A survey boat's hull needs a watertight wall between its stern compartment and its battery space, able to hold back water up to the deck if the stern floods. Measured from the keel's outside on the centreline, the hull's outer section has its corners, before they are rounded, at 278 mm out and 160 up, 278 out and 392 up, 183 out and 495 up, and 183 out and 555 up; the skin is 3 mm, the upper side rolls in on a 270 mm radius, and four 30 × 3 mm stringers run through the wall, two standing on the sides at 270 up and two square to the bottom at 137 out and 83 up. An M25 and an M16 cable gland pass 35 mm to port and to starboard at 510 up, screwed into bosses welded on the aft face; 24 walls are needed a year, for salt water.

The wall must seal all round and carry up to 0.555 m of water, which is 5.6 kPa at the keel. I cut it by laser from 3 mm 5052-H32, the same thickness as the skin it is welded to. Taken as a simply supported square under full pressure everywhere, it sees 0.287 × 0.0056 × 547² / 3² = 53 MPa, so it needs no stiffeners.

The plate is about 547 mm wide and leaves an extra 1.5 mm at each side, so that it slides into the folded hull before welding. Four notches, 4.5 mm wide and reaching 31.5 mm in from the skin, let the stringers be threaded through afterwards. Each stringer lies against one edge of its notch, and the rest is welded shut.

The cable holes are 25.4 and 16.4 mm. They only clear the glands, since the threads are in the bosses behind.

CAD program (FreeCAD, mm):

```python
"""Aft bulkhead, lying flat: x is to starboard, y up and z aft; the keel's outside is at y = 440."""

import FreeCAD as App
import Part
from FreeCAD import Vector
from math import atan2, degrees, sin, tan

SKIN = 3
SKIN_BEND = 5
WELD_GAP = 0.04
FIT_GAP = 1.5  # beside a plate or bar that is slid in before welding
HULL_TOP, KNUCKLE_Z, TOP_HALF = 995, 935, 183
CHINE_HALF, SHOULDER_Z, SHOULDER_R = 278, 832, 270  # upright sides that roll in to the knuckle
CHINE_Z, KEEL_Z = 600, 440  # V bottom
STRINGER_H, STRINGER_Z = 30, 710
BULKHEAD_GLANDS, BULKHEAD_GLAND_Z = {25: -35, 16: 35}, 950  # thread: x
X = Vector(1, 0, 0)
Z = Vector(0, 0, 1)
SIDE_LINE = [(CHINE_HALF, CHINE_Z), (CHINE_HALF, SHOULDER_Z), (TOP_HALF, KNUCKLE_Z)]
SHELL_LINE = [(-x, z) for x, z in reversed(SIDE_LINE)] + [(0, KEEL_Z)] + SIDE_LINE
SHELL_BENDS = [SHOULDER_R - SKIN, SKIN_BEND, SKIN_BEND, SKIN_BEND, SHOULDER_R - SKIN]
DECK_LINE = [(TOP_HALF, KNUCKLE_Z), (TOP_HALF, HULL_TOP), (-TOP_HALF, HULL_TOP), (-TOP_HALF, KNUCKLE_Z)]
DEADRISE = atan2(CHINE_Z - KEEL_Z, CHINE_HALF)


def drill(shape, d, spots, start, depth):
    """Holes straight down from the height start."""
    for x, y in spots:
        shape = shape.cut(Part.makeCylinder(d / 2, depth, Vector(x, y, start - depth)))
    return shape


def outline(points, radii):
    """A polygon with rounded corners: one radius for each point."""
    corners = []
    for before, point, after, r in zip(points[-1:] + points[:-1], points, points[1:] + points[:1], radii):
        if r:
            a = (before - point).normalize()
            b = (after - point).normalize()
            half = a.getAngle(b) / 2
            middle = point + (a + b).normalize() * (r / sin(half) - r)
            corners.append([point + a * (r / tan(half)), middle, point + b * (r / tan(half))])
        else:
            corners.append([point])
    edges = []
    for corner, following in zip(corners, corners[1:] + corners[:1]):
        if len(corner) == 3:
            edges.append(Part.Arc(*corner).toShape())
        edges.append(Part.LineSegment(corner[-1], following[0]).toShape())
    return Part.Face(Part.Wire(edges))


def inset(points, by, closed=False):
    """The line that runs parallel to points, by so much to their left."""
    points = [Vector(x, y, 0) for x, y in points]
    sides = [Z.cross((b - a).normalize()) for a, b in zip(points, points[1:] + points[:1] if closed else points[1:])]
    pairs = zip(sides[-1:] + sides[:-1], sides) if closed else zip(sides[:1] + sides, sides + sides[-1:])
    return [p + (a + b) * (by / (1 + a.dot(b))) for p, (a, b) in zip(points, pairs)]


def hull_outline(by, gap=0):
    """The hull's section, so far inside its skin, and narrower by a gap at each side."""
    side = [(CHINE_HALF - gap, CHINE_Z - gap * tan(DEADRISE)), *[(x - gap, z) for x, z in SIDE_LINE[1:] + DECK_LINE[1:2]]]
    line = [(-x, z) for x, z in side[2::-1]] + [(0, KEEL_Z), *side, (gap - TOP_HALF, HULL_TOP)]
    radii = [r + SKIN - by if r else 0 for r in (0, *SHELL_BENDS, 0, SKIN_BEND, SKIN_BEND)]
    return outline(inset(line, by, closed=True), radii)


def stringer_seats():
    """(foot, way in) of each stringer in the hull's section: one on each side, one on each half of the bottom."""
    line = inset(SHELL_LINE, SKIN)[2:5]
    bottom = [((a + b) * 0.5, Z.cross((b - a).normalize())) for a, b in zip(line, line[1:])]
    return bottom + [(Vector(s * (CHINE_HALF - SKIN), STRINGER_Z, 0), X * -s) for s in (-1, 1)]


def frame_blank():
    """A plate that stands in the hull's V, clear of its sides; each stringer is threaded through a wide notch and lies against one edge of it."""
    plate = hull_outline(SKIN + WELD_GAP, FIT_GAP).extrude(Z * SKIN)
    for foot, way in stringer_seats():
        notch = Part.makeBox(STRINGER_H + FIT_GAP, SKIN + FIT_GAP, SKIN)
        notch.Placement = App.Placement(foot - Z.cross(way) * (SKIN / 2), App.Rotation(Z, degrees(atan2(way.y, way.x))))
        plate = plate.cut(notch)
    return plate


def make_aft_bulkhead():
    plate = frame_blank()
    for thread, x in BULKHEAD_GLANDS.items():
        plate = drill(plate, thread + 0.4, [(x, BULKHEAD_GLAND_Z)], SKIN, SKIN)
    return plate


result = make_aft_bulkhead()
Part.show(result)
```
